In a sealed robot joint, a drive board loses 15 W just above the motor's brake. This part must carry that heat down to the motor, whose housing passes it on. 240 a year.

Heights are from the brake flange's upper face, angles about the motor's axis:
- brake body Ø94, 14 high; above it turns an encoder ring, Ø65;
- board underside at 20, with a soft thermal pad 3 mm thick under its transistors, between 101° and 170°;
- three M4 standoffs, 16 long and 7 across flats, on Ø110 at 60°, 180° and 300°. They carry the board and clamp whatever lies under them; a wrench must turn them;
- a 7 mm motor lead rises at radius 54.5, at 84°, with a thin brake lead beside it;
- cables arrive from the 0° side, above height 4;
- the joint's casting slides over with a Ø121 opening.

Heat has to get round the brake, so the part is a hood: a Ø118 ring with a thin roof. 6061-T6 conducts well and turns quickly from tube; a few milled cuts finish it.

The foot is 4 mm thick. With the 16 mm standoffs it sets the board at 20, and they clamp it on thermal paste. The hood is 17 mm high, which leaves the 3 mm that the pad fills. Its bore is Ø95 and its roof 2.5 mm thick, so it clears the brake by 0.5 mm both at the side and above. A Ø67 hole clears the encoder ring by 1 mm.

Above the foot, everything beyond 22 mm toward the cables is cut away; this also frees two standoffs. An 11 mm slot gives the third its wrench room. At 84° an 18 mm gap goes right through the ring for the leads. The roof is left whole where the pad sits.

The model, in CadQuery:

```python
"""Heat sink large. A hood over the brake, clamped on paste under the standoffs; it leads the bridge's heat through the motor's housing to the casting."""

import math
import cadquery as cq

CLEARANCE = {4: 4.5}
HEAD = {4: 7}

case = 118
post_circle = 110
post_m = 4
brake_d = 94
brake_h = 18
encoder = (45, 50, 65)  # output ring, inside and outside of the motor ring
lead = (7, 54.5, 84)  # of the stator: diameter, and the radius and angle at which it runs to the rear

BRAKE_FLANGE = 4
OVER_BRAKE = 6
PAD_GAP, SINK_WEB = 3, 2.5  # between board and heat sink, which clears the plugs' pins; the sink's web over the brake
POST_ANGLE = 60

sink_foot = post_m  # The heat sink is so thick under the standoffs.
post = brake_h + OVER_BRAKE - BRAKE_FLANGE - sink_foot  # Length of the standoffs.
height = sink_foot + post - PAD_GAP  # Height of the heat sink.

room, bore, web = brake_d + 1, encoder[2] + 2, height - SINK_WEB

# Half widths: round a standoff, for its wrench, and round the leads of stator and brake.
wrench, leads = HEAD[post_m] / 2 + 2, lead[0] + 2

sink = (
    cq.Workplane("XY")
    .circle(case / 2)
    .extrude(height)
    .edges("%CIRCLE")
    .chamfer(0.3)
    .faces("<Z")
    .workplane()
    .hole(room, web)
    .faces("<Z")
    .edges(cq.selectors.RadiusNthSelector(0))
    .chamfer(0.3)
    .faces(">Z")
    .workplane()
    .hole(bore)
)

outward = (False, True, False)
foot = cq.Workplane("XY", origin=(0, 0, sink_foot))
post_x = post_circle / 2 * math.cos(math.radians(POST_ANGLE))

# two standoffs, and the cables from the 0° side
sink = sink.cut(foot.box(case, case, height, centered=outward).translate((post_x - wrench, 0, 0)))
sink = sink.cut(foot.box(case, 2 * wrench, height, centered=outward).rotate((0, 0, 0), (0, 0, 1), 180))
sink = sink.cut(
    cq.Workplane("XY").box(case, 2 * leads, height, centered=outward).rotate((0, 0, 0), (0, 0, 1), lead[2])
)

# Clearance holes for screws
screws = (
    cq.Workplane("XY")
    .polarArray(post_circle / 2, POST_ANGLE, 360, 3)
    .circle(CLEARANCE[post_m] / 2)
    .extrude(sink_foot + 1)
)

result = sink.cut(screws)
```
